This hollow shaft joins motor, brake and gear input in a robot joint; 1,000 a year. It turns at 3,025 rpm with up to 2.2 Nm, and 120 N of thrust on the rear bearing. Heights in mm, toward the gear, from that bearing's rear face:

- Rear bearing 25 x 37 x 7: 0 to 7.
- Brake hub, 24 bore: -9 to 0, with a key 3 x 3 x 6 centred at -3.8. An M22 x 1 nut behind it clamps hub and bearing.
- Motor rotor, 34 bore, bonded: 10 to 27.
- Grease seal, 38 lip: 32 to 36.
- Front bearing 35 x 44 x 5: 39.5 to 44.5.
- Gear cam: 34 pilot bore from 54, seated at 57, six M2 screws on a 30 circle.

Inside runs a slow tube, 15 across, and 17 from 51.5 forward. It needs a bearing 15 x 24 x 5 at 12.5 to 17.5 and a seal 17 x 26 x 5 at 51.5 to 56.5.

The bought bearings, rotor and cam set most diameters, and the torque is small for them. What matters is that all seats run true and that each piece can reach its place.

The 38 mm seal land is therefore the largest diameter, and the shaft steps down both ways from it. The rotor comes on from the rear and the bearing from the front, and nothing is pressed over the land. The seal also comes from the front, up a 15 degree cone from 36.4 mm.

Pre-hardened 42CrMo4 bar is turned and bored. The land is induction hardened against the lip, and all journals are ground in one set-up. A groove in front of the front bearing takes a retaining ring.

The rear bore is 17 mm, so the tube has 1 mm all round. At the cam's end the wall is 4 mm, which leaves 1 mm on each side of the M2 threads. The bearing journal ends 0.2 mm inside the rear bearing, so the nut clamps the ring and not the shaft.

CAD program (CadQuery, mm):

```python
"""Rotor shaft. Steps down both ways from the seal's land, so nothing is pressed over it; the seal goes on from the front, back first, up a 15 degree cone.
z = 0 is the shaft's rear end, 12.5 behind the rear bearing's rear face; z points toward the gear."""

import math
import cadquery as cq

PITCH = {2: 0.4, 2.5: 0.45, 3: 0.5, 4: 0.7}  # ISO 261 coarse
CORE = {2: 1.6, 2.5: 2.05, 3: 2.5, 4: 3.3}  # tap drills
DRILL_POINT = 118
EDGE, LEAD_IN = 0.3, 0.5  # chamfers
GLUE_PLAY = 0.05
SLIP_PLAY = 0.02
HUB_PLAY = 0.04
BEARING_GRIP = 0.01
GROUND_PLAY = 0.01
COVER_H = 22
BODY_H = 28
COLLAR_H = 15.5
BRIM_H = 3
RING_H = 17
FLANGE_GAP = 1.5
HOUSING_H = BODY_H + COLLAR_H
REAR_Z = 2  # the joint's rear face; heights named _Z count from 2 behind it
HOUSING_Z = REAR_Z + COVER_H
BRIM_Z = HOUSING_Z + HOUSING_H
RING_Z = BRIM_Z + BRIM_H
SPLINE_Z = RING_Z + RING_H + FLANGE_GAP
SPLINE_H = 8
CAM_H = 8
CAM_PILOT_D = 34
CAM_PCD = 30
CAM_SCREWS = 6
CAM_THREAD_L = 5
CAM_TOP_Z = SPLINE_Z + SPLINE_H - 0.5
CAM_Z = CAM_TOP_Z - CAM_H
SHAFT_SEAL = (38, 48, 4)
TUBE_SEAL = (17, 26, 5)
FRONT_BEARING, REAR_BEARING, TUBE_BEARING = (35, 44, 5), (25, 37, 7), (15, 24, 5)  # 6707, 6805, 6802; the 6805 bears the gear's thrust, 120 N with the preload, for over 40000 h
SHAFT_RING, SHAFT_GROOVE_W = (33.6, 37.2, 0.7), 0.8  # bore, outside, thickness
STACK_H = 13
WINDING_FRONT = 5.5
WINDING_CLEAR = 1
ROTOR_BORE = 34
ROTOR_H = 17
WALL_H = 3.5
ADAPTER_SINK = 1
WALL_TOP = HOUSING_H - ADAPTER_SINK
STACK_TOP = WALL_TOP - WALL_H - WINDING_CLEAR - WINDING_FRONT
STACK_Z = HOUSING_Z + STACK_TOP - STACK_H
ROTOR_Z = STACK_Z + (STACK_H - ROTOR_H) / 2
ADAPTER_PILOT_H = 3
SPRING_SEAT = 6
ADAPTER_Z = HOUSING_Z + WALL_TOP - ADAPTER_PILOT_H
WAVE_SPRING_H = 1.5
FRONT_BEARING_Z = ADAPTER_Z + SPRING_SEAT + WAVE_SPRING_H
CARRIER_FLANGE_H = 3
CARRIER_Z = HOUSING_Z - CARRIER_FLANGE_H
BRAKE_SEAT = 10.5
REAR_BEARING_Z = CARRIER_Z + BRAKE_SEAT
BRAKE_H = 5.8
BRAKE_SHEET = 1.5
AIR_GAP = 0.2
DISC_T = 1.5
SPACER_L = DISC_T + BRAKE_SHEET + AIR_GAP
BRAKE_Z = CARRIER_Z + BRAKE_SEAT - BRAKE_H
DISC_Z = BRAKE_Z - SPACER_L
HUB_BORE = 24
KEY_W = 3
KEY_L = 6
KEYSEAT_H = 1.8
KEY_Z = 27.7
SHAFT_Z = 19
NUT_THREAD = 22
NUT_RELIEF_D = 20.5
NUT_RELIEF_W = 1.5
NUT_THREAD_L = DISC_Z - SHAFT_Z
SHAFT_L = CAM_Z - SHAFT_Z
REAR_SHOULDER_D, FRONT_SHOULDER_D, SEAL_CONE_L, FRONT_JOURNAL_L = 28, 36.4, 3, 7
SHAFT_BORE, SHAFT_REAR_BORE, TUBE_BEARING_RELIEF = 24.5, 17, (21.5, 0.7)
TUBE_BEARING_Z, TUBE_SEAL_Z = 44, 83


def corners(rows):
    """The (radius, z) points of a closed half section given as rows (diameter, z) or (diameter, z, chamfer)."""
    points = [cq.Vector(row[0] / 2, row[1]) for row in rows]
    result = []
    for k, (row, point) in enumerate(zip(rows, points)):
        neighbours = (points[k - 1], points[(k + 1) % len(points)])
        result += [point + (n - point).normalized() * row[2] for n in neighbours] if len(row) > 2 else [point]
    return [(p.x, p.y) for p in result]


def turned(rows):
    return cq.Workplane("XZ").polyline(corners(rows)).close().revolve(360, (0, 0, 0), (0, 1, 0))


def point_length(diameter):
    return diameter / 2 / math.tan(math.radians(DRILL_POINT / 2))


def core_depth(size, thread):
    return thread + 3 * PITCH[size]


def tapped(size, thread):
    """A blind tapped hole below z = 0: the thread, the core hole under it and the drill's point."""
    core, depth = CORE[size], core_depth(size, thread)
    return turned([(0, 0), (size, 0), (size, -thread), (core, -thread), (core, -depth), (0, -depth - point_length(core))])


SHAFT_HUB_SEAT = NUT_THREAD_L + NUT_RELIEF_W
SHAFT_JOURNAL = REAR_BEARING_Z - SHAFT_Z + 0.2  # inside the bearing, so that the nut clamps its ring
SHAFT_REAR_SHOULDER = REAR_BEARING_Z + REAR_BEARING[2] - SHAFT_Z
SHAFT_ROTOR_SEAT = ROTOR_Z - SHAFT_Z
SHAFT_FRONT_SHOULDER = FRONT_BEARING_Z - SHAFT_Z
SHAFT_LAND = (SHAFT_ROTOR_SEAT + ROTOR_H, SHAFT_FRONT_SHOULDER - SEAL_CONE_L)
SHAFT_GROOVE = SHAFT_FRONT_SHOULDER + FRONT_BEARING[2]
SHAFT_PILOT = SHAFT_FRONT_SHOULDER + FRONT_JOURNAL_L
FRONT_JOURNAL_D = FRONT_BEARING[0] + BEARING_GRIP  # k5
SHAFT_TUBE_SEAT = TUBE_BEARING_Z - SHAFT_Z
TUBE_SEAT_D = TUBE_BEARING[1] + SLIP_PLAY  # H7; retaining compound holds the ring
SHAFT_ROWS = [
    (SHAFT_REAR_BORE, 0, EDGE), (NUT_THREAD, 0, 0.7), (NUT_THREAD, NUT_THREAD_L), (NUT_RELIEF_D, NUT_THREAD_L), (NUT_RELIEF_D, SHAFT_HUB_SEAT),
    (HUB_BORE - HUB_PLAY, SHAFT_HUB_SEAT, EDGE), (HUB_BORE - HUB_PLAY, SHAFT_JOURNAL), (REAR_BEARING[0], SHAFT_JOURNAL, EDGE), (REAR_BEARING[0], SHAFT_REAR_SHOULDER),
    (REAR_SHOULDER_D, SHAFT_REAR_SHOULDER), (REAR_SHOULDER_D, SHAFT_ROTOR_SEAT, 1), (ROTOR_BORE - GLUE_PLAY, SHAFT_ROTOR_SEAT, LEAD_IN),
    (ROTOR_BORE - GLUE_PLAY, SHAFT_LAND[0]), (SHAFT_SEAL[0], SHAFT_LAND[0], EDGE), (SHAFT_SEAL[0], SHAFT_LAND[1]), (FRONT_SHOULDER_D, SHAFT_FRONT_SHOULDER),
    (FRONT_JOURNAL_D, SHAFT_FRONT_SHOULDER), (FRONT_JOURNAL_D, SHAFT_PILOT, EDGE), (CAM_PILOT_D - GROUND_PLAY, SHAFT_PILOT), (CAM_PILOT_D - GROUND_PLAY, SHAFT_L, EDGE),
    (TUBE_SEAL[1], SHAFT_L, EDGE), (TUBE_SEAL[1], TUBE_SEAL_Z - SHAFT_Z), (SHAFT_BORE, TUBE_SEAL_Z - SHAFT_Z), (SHAFT_BORE, SHAFT_TUBE_SEAT + TUBE_BEARING[2] + LEAD_IN),
    (TUBE_SEAT_D, SHAFT_TUBE_SEAT + TUBE_BEARING[2]), (TUBE_SEAT_D, SHAFT_TUBE_SEAT), (TUBE_BEARING_RELIEF[0], SHAFT_TUBE_SEAT),
    (TUBE_BEARING_RELIEF[0], SHAFT_TUBE_SEAT - TUBE_BEARING_RELIEF[1]), (SHAFT_REAR_BORE, SHAFT_TUBE_SEAT - TUBE_BEARING_RELIEF[1])]

groove = (
    cq.Workplane("XY", origin=(0, 0, SHAFT_GROOVE))
    .circle(SHAFT_RING[1] / 2)
    .circle(SHAFT_RING[0] / 2)
    .extrude(SHAFT_GROOVE_W)
)
cam_hole = tapped(2, CAM_THREAD_L).val()
cam_holes = (
    cq.Workplane("XY", origin=(0, 0, SHAFT_L))
    .polarArray(CAM_PCD / 2, 0, 360, CAM_SCREWS)
    .eachpoint(lambda loc: cam_hole.moved(loc), True)
)
keyseat = (
    cq.Workplane("YZ", origin=(HUB_BORE / 2 - KEYSEAT_H, 0, KEY_Z - SHAFT_Z))
    .slot2D(KEY_L, KEY_W, 90)
    .extrude(KEY_W)
)

result = turned(SHAFT_ROWS).cut(groove).cut(cam_holes).cut(keyseat)
```
